The body of a fanless servo motor holds the stator and joins two end shields. Positions are from its rear end and the shaft axis (across, up).

- Stator: steel, 90.15 mm across, from 23.5 to 68.5 mm. It must stay gripped at about 100 °C against 6.9 N m. A locating notch, 4.4 mm wide, runs along it 7.5 degrees from the bottom toward plus.
- Shields: 85 mm apart, with 90.98 mm spigots 5.5 mm long. Four M4 screws run from end to end at ±27.5, ±43.5 mm.
- Four M8 flange screws on a 115 mm circle, at 45 degrees, are fitted from behind past this part. Their washers are 13.5 mm.
- On top, 14.5 mm from the rear: a 25 mm square connector foot at 50 mm height, M2.5 screws on 20 × 20 mm, leads passing inside.
- Earthing: an M4 screw from the rear shield at 43.5, 27.5 mm, and an outside M3 point.
- 3,000 a year.

The section can stay the same from end to end, so I extrude it in 6063-T6, saw it to 85 mm and bore it from both ends. A 100 mm square with a channel at each corner lets the M8 screws and their key pass. In the channel corners, 3.5 mm of wall is left beside the 91 mm bores.

The stator seat is 90 mm, so the pack is 0.15 mm tight. At 100 °C aluminium outgrows steel by 90 × 11×10⁻⁶ × 80 = 0.08 mm, and the grip remains. An 88 mm shoulder stops the stator when it is dropped into the heated housing, and an M4 screw enters its notch.

The tie screws run in 4.5 mm holes inside the arms of the section. A 17 mm port takes the leads. The outside earth screw sits in a 4 mm deep pocket at the rear end, so its head does not stick out.

The part in build123d (millimetres):

```python
"""Motor housing, with its rear end at z = 0 and y up.

Names ending in _X are stations along the shaft from the motor's flange face, 93.5 mm in front of that end.
"""

import math
from build123d import *

LEAD = 0.5  # lead-in chamfer
EDGE = 0.3  # broken edge
PITCH = {2.5: 0.45, 3: 0.5, 4: 0.7, 5: 0.8, 6: 1, 8: 1.25}
CLEAR = {2.5: 2.9, 3: 3.4, 4: 4.5, 5: 5.5, 8: 9}
DRILL_POINT = 140
SQUARE = 100
RIB_WIDTH, RIB_ROUND, CHANNEL_ROUND = 67, 3, 4  # the cross that the corner channels leave
SHIELD_T = 8.5
HOUSING_L = 85
HOUSING_FRONT_X = -SHIELD_T
HOUSING_X = HOUSING_FRONT_X - HOUSING_L
POCKET_L, POCKET_W, POCKET_DEPTH, POCKET_ROUND = 8, 11, 4, 2.5  # for the outside bonding screw
BOND_X, BOND_Y, BOND_DEPTH = HOUSING_X + POCKET_L / 2, -45.5, 7
TIE_HOLES = [(u * 27.5, v * 43.5) for u in (-1, 1) for v in (-1, 1)]
LINK_AT = TIE_HOLES[-1][::-1]
LINK_DEPTH = 10
STOP_BORE = 88
RELIEF_W = 2
SPIGOT_D = 91
SPIGOT_L = 5.5
SHEET, SHEETS = 0.5, 90
STACK_L = SHEET * SHEETS
STACK_FRONT_X = -25
STACK_X = STACK_FRONT_X - STACK_L
STATOR_D = 90
NOTCH_ANGLE = 277.5
NOTCH_R = 43.8
PLUG_X = -79
FOOT_HOLES = 20
PORT_D = 17
UP = (Align.CENTER, Align.CENTER, Align.MIN)


def polar(radius, angle):
    return radius * math.cos(math.radians(angle)), radius * math.sin(math.radians(angle))


def outline(origin, *corners):
    """A half section as (radius, z), from corners (diameter, station) or (diameter, station, chamfer)."""
    spots = [Vector(c[0] / 2, c[1] - origin) for c in corners]
    points = []
    for k, (corner, spot) in enumerate(zip(corners, spots)):
        if len(corner) == 3:
            points += [spot + (other - spot).normalized() * corner[2] for other in (spots[k - 1], spots[(k + 1) % len(spots)])]
        else:
            points.append(spot)
    return [(p.X, p.Y) for p in points]


def half_section(points, radius=0):
    with BuildSketch(Plane.XZ) as section:
        Polygon(*points, align=None)
        if radius:
            fillet([v for v in section.vertices() if v.X > 0], radius)
    return section.sketch


def drilled_depth(size, thread):
    return thread + 3 * PITCH[size]


def tapped_hole(size, thread):
    """A blind tapped hole, down from z = 0, with its run-out and drill point."""
    core, depth = size - PITCH[size], drilled_depth(size, thread)
    point = core / 2 / math.tan(math.radians(DRILL_POINT / 2))
    with BuildPart() as hole:
        revolve(half_section(outline(0, (0, 0), (size, 0), (size, -thread), (core, -thread), (core, -depth), (0, -depth - point))))
    return hole.part


def radial(angle, radius, z):
    """A place on a round face, with its z pointing outward."""
    return Plane((*polar(radius, angle), z), x_dir=(0, 0, 1), z_dir=(*polar(1, angle), 0)).location


def cross():
    """The motor's section: a square with a channel at each corner."""
    with BuildSketch() as section:
        Rectangle(SQUARE, RIB_WIDTH)
        Rectangle(RIB_WIDTH, SQUARE)
        fillet(section.vertices().sort_by_distance((0, 0, 0))[:4], CHANNEL_ROUND)
        fillet([v for v in section.vertices() if max(abs(v.X), abs(v.Y)) > SQUARE / 2 - EDGE], RIB_ROUND)
    return section.sketch


HOUSING_OUTLINE = outline(
    HOUSING_X, (0, HOUSING_X), (SPIGOT_D + 2 * LEAD, HOUSING_X), (SPIGOT_D, HOUSING_X + LEAD), (SPIGOT_D, HOUSING_X + SPIGOT_L + LEAD),
    (STOP_BORE, HOUSING_X + SPIGOT_L + LEAD), (STOP_BORE, STACK_X), (SPIGOT_D, STACK_X), (SPIGOT_D, STACK_X + RELIEF_W),
    (STATOR_D, STACK_X + RELIEF_W), (STATOR_D, STACK_FRONT_X + LEAD), (SPIGOT_D, STACK_FRONT_X + 3 * LEAD),
    (SPIGOT_D, HOUSING_FRONT_X - LEAD), (SPIGOT_D + 2 * LEAD, HOUSING_FRONT_X), (0, HOUSING_FRONT_X))
PORT_PLACE = radial(90, SQUARE / 2, PLUG_X - HOUSING_X)
FOOT_SCREWS = [(u * FOOT_HOLES / 2, v * FOOT_HOLES / 2) for u in (-1, 1) for v in (-1, 1)]
KEY_SCREW_X, KEY_SCREW_L = STACK_X + STACK_L / 2, 6
POCKET_FLOOR = RIB_WIDTH / 2 - POCKET_DEPTH

with BuildPart() as housing:
    extrude(cross(), amount=HOUSING_L)
    with Locations(*TIE_HOLES):
        Hole(CLEAR[4] / 2)
    revolve(half_section(HOUSING_OUTLINE), mode=Mode.SUBTRACT)  # stator seat, its shoulder and the shields' seats
    with BuildSketch(Plane(PORT_PLACE)):  # cable port and screws of the connector
        Circle(PORT_D / 2)
        with Locations(*FOOT_SCREWS):
            Circle(2.5 / 2)
    extrude(amount=-SHIELD_T, mode=Mode.SUBTRACT)
    with BuildSketch(Plane(radial(90, POCKET_FLOOR, 0))):  # pocket of the bonding screw
        with Locations((0, -SQUARE / 2)):
            RectangleRounded(2 * POCKET_L, 2 * POCKET_W, POCKET_ROUND)
    extrude(amount=2 * POCKET_DEPTH, mode=Mode.SUBTRACT)
    with Locations(radial(90, POCKET_FLOOR, BOND_X - HOUSING_X) * Pos(0, BOND_Y)):
        add(tapped_hole(3, BOND_DEPTH), mode=Mode.SUBTRACT)
    with Locations(Pos(*LINK_AT) * Rot(180, 0, 0)):
        add(tapped_hole(4, LINK_DEPTH), mode=Mode.SUBTRACT)
    with Locations(radial(NOTCH_ANGLE, NOTCH_R, KEY_SCREW_X - HOUSING_X)):  # M4 for the screw that keys the stator
        Cylinder(4 / 2, 2 * KEY_SCREW_L, align=UP, mode=Mode.SUBTRACT)

result = housing.part
```
